- Holds a bought slide switch down in its cradle inside a toy. The switch lies with its lever downward and its solder pins up.
- Datum: the centre of the switch's upper face. The case is 6.7 × 12.7 mm.
- Three pins, each 1.3 mm across, 0.8 mm along and 5 mm tall, stand at −4.7, 0 and 4.7 mm along the length. Leads are soldered to them.
- Two screw bosses, 4.8 mm across, at ±9.6 mm along the length, level with the case's upper face. Screws: 2.3 mm thread, 4.4 mm head.
- A thumb on the lever can push the switch up with 30 N.
- 100,000 a year, indoor use.

Boss tops and switch are level, so a flat strap holds the switch down with no step in it. It touches the case but doesn't squeeze it, so a case that is slightly low has that much play. I mould it in ABS, 25.9 × 6.7 × 1.6 mm, with round ends and two 2.5 mm screw holes 19.2 mm apart.

The pins need a way through. One window of 2.3 × 11.2 mm clears all three by at least 0.5 mm and leaves a 2.2 mm strip along each edge of the case.

Those strips carry the full bending. The stiff case lifts at its ends, 3.25 mm inside the screws, so 15 N at each end makes 49 N mm. On two strips of 2.2 × 1.6 mm that is 26 MPa, below the 40 or so at which ABS yields. The case is 12.7 mm long and the window 11.2, so the case also bears on solid strap at both ends.

The part in FreeCAD (millimetres):

```python
"""Switch strap. It holds the switch down in its cradle; the pins stand through its slot."""

import FreeCAD as App
import Part
from FreeCAD import Vector

INNER_WALL = 1.6  # the strap's thickness
CLEAR_D = 2.5
SWITCH_PITCH = 19.2
SWITCH_CASE, SWITCH_PINS, SWITCH_PIN = (6.7, 12.7, 6.4), (-4.7, 0, 4.7), (1.3, 0.8, 5)  # SS-12D10

r = SWITCH_CASE[0] / 2
y = SWITCH_PITCH / 2
outline = Part.Wire([
    Part.LineSegment(Vector(r, -y, 0), Vector(r, y, 0)).toShape(),
    Part.Arc(Vector(r, y, 0), Vector(0, y + r, 0), Vector(-r, y, 0)).toShape(),
    Part.LineSegment(Vector(-r, y, 0), Vector(-r, -y, 0)).toShape(),
    Part.Arc(Vector(-r, -y, 0), Vector(0, -y - r, 0), Vector(r, -y, 0)).toShape(),
])
strap = Part.Face(outline).extrude(Vector(0, 0, INNER_WALL))

slot_w = SWITCH_PIN[0] + 1
slot_l = 2 * SWITCH_PINS[-1] + SWITCH_PIN[1] + 1
cuts = [Part.makeBox(slot_w, slot_l, INNER_WALL + 2, Vector(-slot_w / 2, -slot_l / 2, -1))]
for hole_y in (-y, y):
    cuts.append(Part.makeCylinder(CLEAR_D / 2, INNER_WALL + 2, Vector(0, hole_y, -1)))

result = strap.cut(cuts)
Part.show(result)
```
